- One press on a drone's button must withdraw both rear latch bolts; this part carries the motion to them. One a drone, 50,000 a year.
- Datum: body's middle, z from the shell's underside, mm.
- The button's underside wedge, x ±0.85, presses at y −3.85, z 6.5, and drives the part 1.25 toward −y. Other parts of the button dip through x ±5.3, y −5.3 to 7.3. Ahead of the wedge, and as wide, the button's underside is hollowed up to z 8.3; at full press the front of that hollow's roof comes down to z 6.6.
- Bolt studs to pull: x ±15.9 to 18.3, outer face y 29.5, z 6.3 to 7.4. Each bolt must also return alone by 1.3; its next stud begins at y 31.75.
- Guide notches: x ±18.35 to 20.45, floor z 6.55, at y 15.6 to 16.5 and 23.7 to 24.6.
- A battery lies below, top z 6.05, y −1.5 to 15.5; it may swell by 0.5.
- Lid at z 7.7, board at z 3.2. Switch: y −4.4 to −1.9, top z 4.8.
- Bolt springs: 0.3 N each.
- The front bolts' slider moves toward +y by up to 1.4. Its bar, z 6.6 to 7.5, ends at y −12. Its two stems, x ±2.95 to 4.15, top z 5.85, reach back to y −3.1, with toes in to x ±1.6.

The bolts are at the rear, yet the wedge works ahead of the middle, with the moving button in between. A straight bar would be struck by it. So the cross bar carries a ring, clear inside to x ±6 and y −5.7, that passes round the button to a nose on the middle line.

Bar, ring and arms are one flat layer from z 6.6 to 7.5. That leaves the battery 0.55 mm to swell, and 0.2 mm of play under the lid.

The nose is 1.1 mm wide and meets the wedge at y −3.85. It stays above z 5, over the switch. Its foot stands just ahead of the switch, 0.05 mm above the board, and takes the wedge's downward push before the ring bends.

At the rear, 0.9 mm fingers pull the studs from outside and leave each bolt its 1.3 mm of free return. Acetal, injection moulded, runs dry in the guide notches.

CAD program (build123d, mm):

```python
"""Rear slider."""

from build123d import *

TOE = {-1: (-3.9, 5.85), 1: (-3.85, 6.5)}  # y and z of the edge on which each slider takes its wedge
SLIDER_Z = 6.6
SLIDER_T = 0.9
TRAVEL = 1.4
REST_GAP = 0.05
BAR_Y, ARM_X, SHOULDER_W, FINGER_W = (12, 15.6), (18.5, 20.3), 0.9, 0.9
TOE_X, TOE_W, TOE_Z, STEM_X, FOOT_L = 1.6, 0.8, 4.9, (2.95, 4.15), 1.5
RING_X, RING_Y, RING_BEVEL, NOSE_W = (6, 8), (-8.4, -5.7), 0.7, 1.1
BOLT_X = (15.9, 18.3)
BOLT_TAIL = 28.7
STUD_L = 0.8
COIL_SEAT = 24.6
BOARD_Z, BOARD_T = 2.4, 0.8
BOARD_TOP = BOARD_Z + BOARD_T
SWITCH_Y = -3.15
SWITCH_SIZE = (3, 2.5, 1.2)


def outline(points, plane=Plane.XY):
    """A face with these corners, rounded where they have a radius."""
    with BuildSketch() as sketch:
        Polygon(*[p[:2] for p in points], align=None)
        for x, y, r in (p for p in points if len(p) > 2):
            fillet(sketch.vertices().sort_by_distance((x, y, 0))[0], r)
    return plane * sketch.face()


def oblong(xs, ys):
    (x0, x1), (y0, y1) = sorted(xs), sorted(ys)
    return [(x0, y0), (x1, y0), (x1, y1), (x0, y1)]


def along_x(points, x0, x1):
    """A (y, z) profile from x0 to x1."""
    with BuildPart() as solid:
        extrude(outline(points, Plane.YZ.offset(x0)), amount=x1 - x0, dir=(1, 0, 0))
    return solid.part


def sides(shape):
    return [shape, shape.mirror(Plane.YZ)]


end = 1

top, foot = SLIDER_Z + SLIDER_T, BOARD_TOP + REST_GAP
toe_y, toe_z = TOE[end]
finger, shoulder = BOLT_TAIL + STUD_L + REST_GAP, COIL_SEAT + TRAVEL
half = [(ARM_X[1], BAR_Y[0]), (ARM_X[1], shoulder), (ARM_X[1] + SHOULDER_W, shoulder), (ARM_X[1] + SHOULDER_W, finger + FINGER_W), (BOLT_X[0], finger + FINGER_W),
        (BOLT_X[0], finger), (ARM_X[0], finger), (ARM_X[0], BAR_Y[1])]
both = lambda points: points + [(-x, y) for x, y in reversed(points)]
lay = lambda points, z0, z1, mode=Mode.ADD: extrude(outline(points, Plane.XY.offset(z0)), amount=z1 - z0, dir=(0, 0, 1), mode=mode)
with BuildPart() as bar:
    lay([(x, end * y) for x, y in both(half)], SLIDER_Z, top)
    if end < 0:  # not built here: the front slider, whose two stems pass under this part's ring to toes behind the button's outer wedges
        back, root = toe_y + TOE_W, -BAR_Y[0] - 1.2
        stem = [(back, foot), (back, toe_z), (-BAR_Y[0], toe_z), (-BAR_Y[0], SLIDER_Z), (root, SLIDER_Z), (root, TOE_Z - 0.2), (back - FOOT_L, TOE_Z - 0.2), (back - FOOT_L, foot)]
        add(sides(along_x(stem, *STEM_X)))
        add(sides(along_x(oblong((toe_y, back), (TOE_Z, toe_z)), TOE_X, STEM_X[0])))
    else:  # a ring round the button carries a nose in front of the middle wedge
        ring = lambda x, y, bevel: both([(x, BAR_Y[0]), (x, y + bevel), (x - bevel, y)])
        lay(ring(RING_X[1], RING_Y[0], RING_BEVEL + 1.2), SLIDER_Z, top)
        lay(ring(RING_X[0], RING_Y[1], RING_BEVEL), SLIDER_Z, top, Mode.SUBTRACT)
        heel = SWITCH_Y - SWITCH_SIZE[1] / 2 - 0.3
        nose = [(toe_y, TOE_Z + 0.1), (toe_y, toe_z), (RING_Y[1], toe_z), (RING_Y[1], SLIDER_Z), (RING_Y[0] + 0.5, SLIDER_Z), (heel - FOOT_L, TOE_Z), (heel - FOOT_L, foot), (heel, foot), (heel, TOE_Z + 0.1)]
        add(along_x(nose, -NOSE_W / 2, NOSE_W / 2))

result = bar.part
```
